The piston of a small air cylinder ends its inward stroke against this part, which softens the landing.

Measured from the floor of its seat in the rear cap:
- The seat is a round dovetail, 1 mm deep, 12 mm across at the lip and 12.8 mm at the floor.
- The flat hexagon head of the piston's screw, 10 mm across flats, must come to rest at 4 mm.
- It may travel at most 0.8 mm further under the blow.
- A spring with a 13.8 mm bore works round about and must not be touched.

The blow is 0.04 J at 6 bar and 0.12 J at 10 bar, up to five times a second. The space around it fills with air at up to 10 bar and is vented suddenly. The part must not leave its seat then. Oil and grease are present, at 0 to 60 °C. Yearly need: 4,000, fitted by hand without glue.

A flat pad answers this, punched from 4 mm NBR sheet with a steel-rule die. NBR tolerates the oil and grease. The sheet's thickness sets the resting height directly, so no second operation is needed.

The hardness is 90 Shore A, to keep the give under 0.12 J to an estimated 0.6 mm of the 0.8 available. This is to be tested.

The pad is 12.4 mm across. It squeezes past the 12 mm lip by hand and relaxes into the wider dovetail behind it. Above the seat it clears the spring by 0.7 mm all round.

A solid pad would trap air underneath. At 10 bar, sudden venting would then push it out with π/4 × 12² × 1 = 113 N. A 4 mm hole through the middle lets that air escape. The screw's head is wider than the hole and still lands on rubber all round.

The part in CadQuery (millimetres):

```python
"""Rear cushion. A pad of 90 Shore A, drawn free. It is pressed past the lip of the dovetail in the rear cap's floor, inside the spring."""

import cadquery as cq

REAR_CUSHION_SEAT_D = 12
REAR_CUSHION_T = 4
REAR_CUSHION_BORE = 4  # vents the seat, so that no air is trapped under the pad
CUSHION_GRIP = 0.4

cushion = (
    cq.Workplane("XY")
    .circle((REAR_CUSHION_SEAT_D + CUSHION_GRIP) / 2)
    .circle(REAR_CUSHION_BORE / 2)
    .extrude(REAR_CUSHION_T)
)

result = cushion
```
